The lift of a small robot is driven by a belt on top of a rotating ball screw nut. Design the pulley on that nut; z = 0 is the nut's top face.

The nut is 40 across with six M4 threads, 12 deep, on a 31 circle. A 20 mm shaft slides through it. The belt is HTD 5M, 15 wide, running from z -1 to 14; the motor's pulley has 20 teeth and we want 2 to 1. A loose 2 mm flange under the belt is held by four M3 x 8 on a 50 circle. Bearing screws reach up to z -6.

At its lowest working point the shaft's stop, a 22 x 38 washer, hangs at z 19. It may land on the pulley with 1,000 N. The same force is the lift's peak, on a 40 mm lead, at up to 3,400 rpm. 400 a year.

Two to one makes 40 teeth, 62.5 mm across. Peak lift asks 1,000 x 0.04 / 2π = 6.4 N m, about 7.2 with losses, so the belt pulls some 230 N. Aluminium 6061 carries that and keeps the spinning mass low.

It is turned from toothed bar, with its pilot true to the teeth. A recess 40 across and 2 deep centres it on the nut. From z -2 to 15 it gives the belt 1 mm at each edge, and leaves 4 mm before the stop lands.

Six counterbores, 4.5 deep, keep the M4 heads half a millimetre under the top, where the stop's washer lands. Under each head 10.5 mm remains, so an M4 x 20 grips 9.5 mm in the nut. The bore is 21, clear of the shaft. Four M3 threads underneath take the flange; the top has none, so the belt goes on from above.

The part in build123d (millimetres):

```python
"""Screw pulley. It is drawn from z = 0 at its underside, 2 below the nut's top face; the heights listed below are the robot's, in which that face is at 532."""

import math
from build123d import *

LEAD_IN = 0.5  # chamfer of bores and spigots
CLEAR = {3: 3.4, 4: 4.5, 5: 5.5, 6: 6.6, 8: 9, 10: 11}
PITCH = {3: 0.5, 4: 0.7, 5: 0.8, 6: 1, 8: 1.25, 10: 1.5}


def circle_of(centre, diameter, count, start=0.0):
    """Places evenly spaced on a bolt circle."""
    turns = [math.radians(start + 360 * k / count) for k in range(count)]
    return [(centre[0] + diameter / 2 * math.cos(t), centre[1] + diameter / 2 * math.sin(t)) for t in turns]


def polar(centre, radius, bearing):
    return centre[0] + radius * math.cos(math.radians(bearing)), centre[1] + radius * math.sin(math.radians(bearing))


BELT_PITCH = 5
BELT_LAND = 0.572
GROOVE_R, GROOVE_DEPTH, GROOVE_FLARE, GROOVE_TIP = 1.6, 2.2, 6, 0.45  # HTD 5M
LIFT_BELT = dict(teeth=105, wheels=(40, 20), z=531, width=15)  # pulls 230 N at the peak, and bears 420
NUT_D = 40
NUT_FACE_PCD = 31
SCREW_NUT_Z = (483, 532)
SCREW_PULLEY_Z = (530, 547)
PULLEY_BORE = 21
NUT_CBORE = 7.6
RIM_THREAD = 7.5
RIM_SCREWS = 4
SCREW_RIM = (LIFT_BELT, 50)


def turned(profile, place=(0, 0)):
    """A profile (radius, z) revolved about an upright axis."""
    return Solid.revolve(Face(Wire.make_polygon([(place[0] + r, place[1], z) for r, z in profile])), 360, Axis((*place, 0), (0, 0, 1)))


def bore(place, diameter, mouth, floor, lead=LEAD_IN):
    """A bore from its mouth to its floor, with a lead-in."""
    r, way = diameter / 2, math.copysign(1, floor - mouth)
    return turned([(0, mouth), (r + lead, mouth), (r, mouth + way * lead), (r, floor), (0, floor)], place)


def tap_drill(size):
    return {3: 2.5, 4: 3.3, 5: 4.2, 6: 5, 8: 6.8, 10: 8.5}[size]


def tapped(plane, places, size, depth):
    """Blind threads into a plane, against its normal; the drill goes three pitches deeper."""
    r, drilled = tap_drill(size) / 2, depth + 3 * PITCH[size]
    profile = [(0, 0), (size / 2, 0), (size / 2, -depth), (r, -depth), (r, -drilled), (0, -drilled - 0.6 * r)]
    return [plane * turned(profile, place) for place in places]


def tapped_from_below(z, places, size, depth):
    return tapped(Plane((0, 0, z), (1, 0, 0), (0, 0, -1)), [(x, -y) for x, y in places], size, depth)


def cut(*tools):
    add(list(tools), mode=Mode.SUBTRACT)


CBORE_M4 = (8, 4.5)


def pulley_radius(teeth):
    return teeth * BELT_PITCH / math.tau - BELT_LAND


def pulley_outline(teeth):
    """HTD 5M grooves with flared flanks and rounded tips; one is centred on +x."""
    r, flank, across_flank = pulley_radius(teeth), Vector(polar((0, 0), 1, GROOVE_FLARE)), Vector(polar((0, 0), 1, 90 + GROOVE_FLARE))
    foot = Vector(r - GROOVE_DEPTH + GROOVE_R, 0) + across_flank * GROOVE_R
    beside_foot = foot + across_flank * GROOVE_TIP
    rise = math.sqrt((r - GROOVE_TIP) ** 2 - beside_foot.dot(across_flank) ** 2) - beside_foot.dot(flank)
    knee, tip = foot + flank * rise, (beside_foot + flank * rise).normalized() * r
    mirrored = lambda p: Vector(p.X, -p.Y)
    with BuildLine() as tooth:
        RadiusArc(mirrored(tip), mirrored(knee), -GROOVE_TIP)
        Line(mirrored(knee), mirrored(foot))
        ThreePointArc(mirrored(foot), (r - GROOVE_DEPTH, 0), foot)
        Line(foot, knee)
        RadiusArc(knee, tip, -GROOVE_TIP)
        RadiusArc(tip, mirrored(tip).rotate(Axis.Z, 360 / teeth), -r)
    return Face(Wire([edge.rotate(Axis.Z, 360 * k / teeth) for k in range(teeth) for edge in tooth.edges()]))


def rim_screws(rim):
    return circle_of((0, 0), rim[1], RIM_SCREWS, 45)


NUT_SCREWS = circle_of((0, 0), NUT_FACE_PCD, 6, 30)

high = SCREW_PULLEY_Z[1] - SCREW_PULLEY_Z[0]
with BuildPart() as pulley:
    extrude(pulley_outline(LIFT_BELT["wheels"][0]), amount=high, dir=(0, 0, 1))
    cut(bore((0, 0), NUT_D, 0, SCREW_NUT_Z[1] - SCREW_PULLEY_Z[0]), *tapped_from_below(0, rim_screws(SCREW_RIM), 3, RIM_THREAD))
    Hole(PULLEY_BORE / 2)
    with Locations(*[(x, y, high) for x, y in NUT_SCREWS]):
        CounterBoreHole(CLEAR[4] / 2, NUT_CBORE / 2, CBORE_M4[1])

result = pulley.part
```
